A seated patient's calf, up to 120 mm across, lies in this trough during ankle exercises, on an 8 mm pad held by 1.5 mm tape, and loads it with up to 200 N. Two 25 mm straps carry it from below between frame plates 232 mm apart; their centres are 13 and 147 mm from its knee end, and each touches it over about 39° to either side of the bottom. Hook-and-loop tape 1.5 mm thick holds it to each strap over 25 x 60 mm, and to the pad in two places over 50 x 58 mm. It is wiped with disinfectant between patients and lifted out for cleaning, and 200 are wanted a year.

Pad, tape and a 120 mm calf ask for an inside radius of about 70 mm. I cut the shell from 2 mm ABS sheet, heat it to about 140 °C and form it round a 140 mm drum, where it cools to 72 mm outside. Rolled cold it would spring open, as its skin stretches by only 1/71, or 1.4%, and ABS yields at about 2%. The plain drum is the only mould it needs, and its smooth face wipes clean.

It is 200 mm long, so both straps lie under it over their full width. At the knee end it wraps 95° to each side and holds the leg sideways. This full wrap runs on for 14 mm as a cuff. From there the edges fall in a steady twist to 48° at the ankle end.

That is still 9° more than the straps touch, so the webbing always bears on the shell and never on the pad's edge or the leg. The shell has no holes to catch dirt. But one half of each of its four hook-and-loop tapes stays on it, and these do catch dirt that a wipe leaves behind. They must be brushed out with disinfectant when the shell is lifted out, and renewed once they stay soiled.

The part in CadQuery (millimetres):

```python
"""Calf shell, stood on its knee end: Z runs along its axis toward the ankle, and it opens toward +Y."""

import math
import cadquery as cq

SHELL_R = 72
SHELL_T = 2
SHELL_LENGTH = 200
SHELL_CUFF = 14
SHELL_WRAP = (95, 48)


def sin(degrees):
    return math.sin(math.radians(degrees))


def cos(degrees):
    return math.cos(math.radians(degrees))


def polar(r, degrees):
    return (r * cos(degrees), r * sin(degrees))


radius = SHELL_R
t = SHELL_T

twist, reach = SHELL_WRAP[0] - SHELL_WRAP[1], radius + 20
rolled = cq.Workplane("XY").circle(radius).circle(radius - t).extrude(SHELL_LENGTH)
for side in (-1, 1):
    rim = -90 + side * SHELL_WRAP[0]
    wedge = [
        polar(20, rim),
        polar(reach, rim),
        polar(2 * reach, rim + side * 70),
        polar(reach, rim + side * 140),
        polar(20, rim + side * 140),
        polar(30, rim + side * 70),
    ]
    cuff = cq.Workplane("XY").polyline(wedge).close().extrude(SHELL_CUFF)
    spiral = (
        cq.Workplane("XY", origin=(0, 0, SHELL_CUFF))
        .polyline(wedge)
        .close()
        .twistExtrude(SHELL_LENGTH - SHELL_CUFF, -side * twist)
    )
    rolled = rolled.cut(cuff).cut(spiral)

result = rolled
```
